Two 4 mm pivot pins end in the front and back of a gripper's body, and each side needs a cover over them. The same part should serve both sides; that makes 2,000 a year.

Datum: centre of the body's base, x across, z up. The pins sit at x = ±5, z = 37, their ends just below the floor of a pocket 1 mm deep. The pocket is 27.9 mm wide and runs from z = 26.05 to 41.25; above z = 34.8 its sides lean in by 17°. Two reamed 3.98 mm holes at x = ±10.6, z = 35, chamfered 0.3 mm at their mouths, go through 5.4 mm of aluminium. In the back of the body, a round recess 5 mm across at x = 0, z = 26.2 goes 0.6 mm deeper than the pocket and lets a blade under the cover's lower edge.

The cover carries no working load. It must stay on through robot movements at up to 50 °C, yet come off when a blade lifts its edge or the pins are punched against its back. It may stand 1 mm out of the pocket.

Small, unloaded and needed in thousands, this suits moulding, provided that the mould stays simple. Every surface can be released in one direction, so two plates do it without slides. Acetal is springy enough for a press fit that has to come apart again.

The plate is 1.5 mm thick: 1 mm fills the pocket and 0.5 mm stands proud, bevelled all round so that little catches on it. It leaves 0.15 mm of play at the pocket's edge, because the pegs do the locating.

Two pegs, 4.08 mm across and 4 mm long, press into the 3.98 mm holes. They are hollow, with walls of about 0.9 mm, so they give under the 0.1 mm squeeze and don't leave a thick lump that would sink the visible face. Their tips are chamfered to start in the holes, and R0.4 blends strengthen their roots.

The part in CadQuery (millimetres):

```python
"""Safety cap. Its back lies on z = 0; x and y are the body's x and z."""

from math import atan2, cos, degrees, radians, sin, tan
import cadquery as cq

lead_in = 0.3  # depth of the chamfer on the pegs' tips; it is twice as long
taper = 17
pin_seat = 3.98
cap_w, cap_from, cap_knee, cap_to, cap_r = 27.6, 26.2, 34.8, 41.1, 2
cap_proud, cap_bevel = 0.5, 0.7
cap_sunk = 1
cap_draft = 2
peg_dx, peg_z, peg_len, peg_tight = 21.2, 35, 4, 0.1  # two hollow pegs, pressed into holes reamed like the pins' seats
peg_bore, peg_draft, peg_root_r = 2.2, 1, 0.4
pegs = [(side * peg_dx / 2, peg_z) for side in (-1, 1)]


def cap_outline(grow=0):
    top_x = cap_w / 2 - (cap_to - cap_knee) * tan(radians(taper))
    side = [(cap_w / 2, cap_from), (cap_w / 2, cap_knee), (top_x, cap_to)]
    points = [(x, z, 0) for x, z in side] + [(-x, z, 0) for x, z in side[::-1]]
    outline = cq.Wire.makePolygon(points, close=True)
    outline = outline.fillet2D(cap_r, outline.Vertices())
    if grow:
        outline = outline.offset2D(grow)[0]
    return cq.Workplane().add(outline).toPending()


def peg():
    """A hollow peg under z = 0."""
    outer, inner = (pin_seat + peg_tight) / 2, peg_bore / 2
    mouth = inner + peg_len * tan(radians(peg_draft))
    section = (
        cq.Sketch()
        .polygon([(0, 0), (inner, 0), (mouth, -peg_len), (outer - lead_in, -peg_len), (outer, 2 * lead_in - peg_len), (outer, 0),
                  (outer + 2 * peg_root_r, 0), (outer, cap_sunk), (0, cap_sunk), (0, 0)])
        .vertices(cq.NearestToPointSelector((inner, 0, 0)) + cq.NearestToPointSelector((outer, 0, 0)))
        .fillet(peg_root_r)
    )
    return cq.Workplane("XZ").placeSketch(section).revolve()


# the bevel takes cap_bevel off the front and cap_proud off the drafted sides
draft = radians(cap_draft)
bevel_h = cap_proud * cos(draft)
bevel_taper = degrees(atan2(cap_bevel + cap_proud * sin(draft), bevel_h))
rim = cap_sunk + cap_proud - bevel_h

cap = cap_outline().extrude(rim, taper=cap_draft)
bevel = cap_outline(-rim * tan(draft)).extrude(bevel_h, taper=bevel_taper)
cap = cap.union(bevel.translate((0, 0, rim)))
for x, y in pegs:
    cap = cap.union(peg().translate((x, y, 0)))

result = cap
```
